The soft face of a vacuum gripper is yours. It seals on taped cartons, 400 x 400 mm and up to 7 kg, whose tops are uneven by tape and flaps.

It is stuck to a flat plate, 296 x 150 mm with 50 mm corner radii. From the plate's centre, air is drawn at 40 points: y = ±50, x = -100 to 100 in steps of 25; y = ±25, x = -125, -75, 0, 25, 75, 100 and 125; y = 0, x = -125, -100 and 0 to 125 in steps of 25. Each point is a 0.5 mm bore in the plate, so the vacuum stays at 0.4 bar with up to 26 of the 40 open. The plate also has a 28 mm opening at (-50, 0) for a screwdriver, which must stay free.

Foam wears in a dusty hall, so expect spares on top of the 60 a year.

A pad cut from foam sheet follows tape and flaps, needs no mould and is cheap to replace. It is 20 mm thick, which leaves depth to give over an uneven top. The outline matches the plate, so the whole back is bonded.

Each air point gets its own 17 mm hole, so a leak at one doesn't open the next. At a pitch of 25 mm, 8 mm of foam stays between neighbours. The outer rim is at least 14 mm wide. All 40 holes sealed give 40 x 227 mm2 x 0.04 N/mm2 = 363 N; a carton weighs 69 N, so there is room for many leaking holes.

The 28 mm opening goes straight through. The nearest suction hole is 12.9 mm from it, which keeps a sealing wall there too. The foam's grade, and how long it lasts, are to be tested.

CAD program (CadQuery, mm):

```python
"""Foam pad."""

from math import hypot
import cadquery as cq

POST_X = -50
POST_OD = 28
PAD_L, PAD_W, PAD_R, PAD_T = 296, 150, 50, 20
CHANNEL_W = 19.05
CHANNELS = [(-50, 100), (-25, 125), (0, 125), (25, 125), (50, 100)]  # y and half length
CUP_PITCH = 25
CUP_D = 17
CUP_WEB = 5  # the least foam between a suction hole and the screwdriver's opening
EJECTOR_X = 50


def channel_runs():
    """Middle lines of the vacuum channels behind the plate, which feed the air points."""
    runs = [((EJECTOR_X + 30, CHANNELS[0][0]), (EJECTOR_X + 30, CHANNELS[-1][0])), ((-15, CHANNELS[0][0]), (-15, CHANNELS[-1][0]))]
    for y, half in CHANNELS:
        runs.append(((-half, y), (half, y)) if abs(y) > 30 else ((-15, y), (half, y)) if y == 0 else ((EJECTOR_X + 22, y), (half, y)))
    return runs + [((-15, y), (25, y)) for y in (-25, 25)] + [((-80, -50), (-80, 50)), ((-122, 0), (-80, 0)), ((-122, -25), (-122, 25))]


def cups():
    """Where a suction hole lies over a channel, and clear of the screwdriver's opening, which POST_X and POST_OD give."""
    lines = [cq.Edge.makeLine(cq.Vector(*a), cq.Vector(*b)) for a, b in channel_runs()]
    grid = [(CUP_PITCH * i, y) for y, half in CHANNELS for i in range(-half // CUP_PITCH, half // CUP_PITCH + 1)]
    return [p for p in grid if min(line.distance(cq.Vertex.makeVertex(*p, 0)) for line in lines) < CHANNEL_W / 2 - 2 and hypot(p[0] - POST_X, p[1]) > (POST_OD + CUP_D) / 2 + CUP_WEB]


pad = (
    cq.Workplane("XY")
    .box(PAD_L, PAD_W, PAD_T, centered=(True, True, False))
    .edges("|Z")
    .fillet(PAD_R)
    .faces(">Z")
    .workplane(origin=(0, 0, PAD_T))
    .pushPoints(cups())
    .hole(CUP_D)
    .pushPoints([(POST_X, 0)])
    .hole(POST_OD)
)

result = pad
```
